On a lasting overload, this element must bend and push a trip lever. It carries the breaker's current itself. Positions in mm: z from the lower end of its support, x from the support's face toward the lever, y inward from the case's outer side face.

- The support is a steel tongue, z 0 to 4, y 3.2 to 8.7.
- Current enters and leaves by two braids with flat ends 3.8 x 4: one on the far side at z 0 to 4, one on the lever's side at z 23.5 to 27.5.
- The lever waits at x 0.5, z 36.8, from y 6.5 inward. At 82 A it must be pushed 1.05 further, against 1.3 N.
- At 63 A the loss is at most 3 W.
- The case's side has an open slot at z 33 to 36. Live metal stays 5.5 behind the outer face there. Elsewhere the inner wall is at y 1.4.
- 2 million pieces yearly.

A flat strip that heats itself needs no separate heater, and it is stamped as a flat blank from 1 mm bimetal. I take a grade with a copper interlayer, at 0.2 ohm mm²/m, because plain bimetal would get too hot at 63 A.

The strip is 38 mm long and 5.5 mm wide. Between the braids lie 19.5 mm: 0.2 x 0.0195/5.5 = 0.7 mΩ, which gives 2.8 W at 63 A. But that is at 20 °C. If the strip is 120 K warmer at 82 A, as reckoned below, it is about 120 x (63/82)² = 70 K warmer at 63 A. Copper carries most of the current, so the resistance rises by about 0.3% per K, and the loss to 2.8 x 1.21 = 3.4 W. That is 0.4 W over the limit. Before the strip is made, the grade must change to one at 0.17 ohm mm²/m, which gives 2.8 x 0.17/0.2 x 1.21 = 2.9 W warm.

The free length up to the lever is about 32 mm. At 14 x 10⁻⁶ per K, an evenly heated strip moves 14 x 10⁻⁶ x 32²/1 = 0.014 mm/K. It needs 0.5 mm to reach the lever, 1.05 mm to push it and about 0.2 mm for its own flexing, so roughly 120 K. That remains to be tested, and with the new grade, which makes about 15% less heat: if the old one just gets 120 K warmer, the new one gets only about 100 K. If it falls short, the support must be tilted until the strip starts 0.1 mm from the lever. Then (0.1 + 1.05 + 0.2)/0.014 = 96 K is enough.

Above the upper braid no current flows, so the strip can narrow to 3 mm there. This keeps its end 5.7 mm from the outer face at the slot; at full width it would be 3.2 mm.

The part in CadQuery (millimetres):

```python
"""Bimetal, drawn flat: X is the brief's y less 8.9, Y its z, and Z its x plus 1.

The face that expands more is at Z 0, away from the lever.
"""

import cadquery as cq

BIMETAL_T = 1
BIMETAL_Y = (-5.7, -0.2)
BIMETAL_L = 38

y0, y1 = BIMETAL_Y
end = y1 - 3  # its narrow end keeps away from the slot in the cover
bimetal = (
    cq.Workplane("XY")
    .polyline([(y0, 0), (y1, 0), (y1, BIMETAL_L), (end, BIMETAL_L), (end, 31), (y0, 28)])
    .close()
    .extrude(BIMETAL_T)
    .edges("|Z exc (<Y or >Y)")
    .fillet(2)
    .edges("|Z and (<Y or >Y)")
    .fillet(0.6)
)

result = bimetal
```
